When a vise grips work by the top edge of its jaws, the sliding jaw tries to lift at the front. A piece below the ways has to hold it down.

- It fastens under the jaw's tongue, which is 29.92 mm wide and 19 mm long, with two M5 screws 20 mm apart, 8 mm behind the tongue's front.
- The ways' undersides lie 0.2 mm above the tongue's underside, on both sides of a 30 mm window.
- It slides in a channel 45 mm wide. At full opening the channel's end wall stands 19 mm behind the tongue's front, with R6.5 corners.
- The table is 14 mm below the tongue; screw heads and washers take 3.25 mm of that.
- It must cover an M6 set screw hole on the centre line, 13.25 mm behind the front.
- Worst lift: 4.6 kN, shared by both sides.
- 20,000 a year.

A flat plate does the job, pierced and blanked from S355 strip and then blackened. At 41 mm wide it laps 5.5 mm under each way and clears the channel by 2 mm a side. At 18 mm long it covers the set screw hole and stops 1 mm short of the end wall. The corners are rounded to R3, because square ones would strike the channel's R6.5 corners at full opening.

Thickness follows from the lift. Each side takes 2.3 kN, 7.75 mm outside its screw, and the section through the hole is 12.5 mm wide. At 5 mm thick that gives 2,300 x 7.75 / 52 = about 340 MPa, just under the steel's 355; 4 mm would yield. The screw heads still clear the table by 5.75 mm.

The 5.5 mm holes keep at least 5.25 mm to the nearest edge, more than the thickness, so piercing doesn't bulge it.

The part in CadQuery (millimetres):

```python
"""Keeper. Origin in the middle of the underside."""

import cadquery as cq

M5_CLEAR = 5.5
KEEPER_T = 5
KEEPER_L, KEEPER_W, KEEPER_R = 18, 41, 3
KEEPER_HOLES = [(1, -10), (1, 10)]

keeper = (
    cq.Workplane("XY")
    .rect(KEEPER_L, KEEPER_W)
    .extrude(KEEPER_T)
    .edges("|Z")
    .fillet(KEEPER_R)
    .cut(
        cq.Workplane("XY")
        .pushPoints(KEEPER_HOLES)
        .circle(M5_CLEAR / 2)
        .extrude(KEEPER_T)
    )
)

result = keeper
```
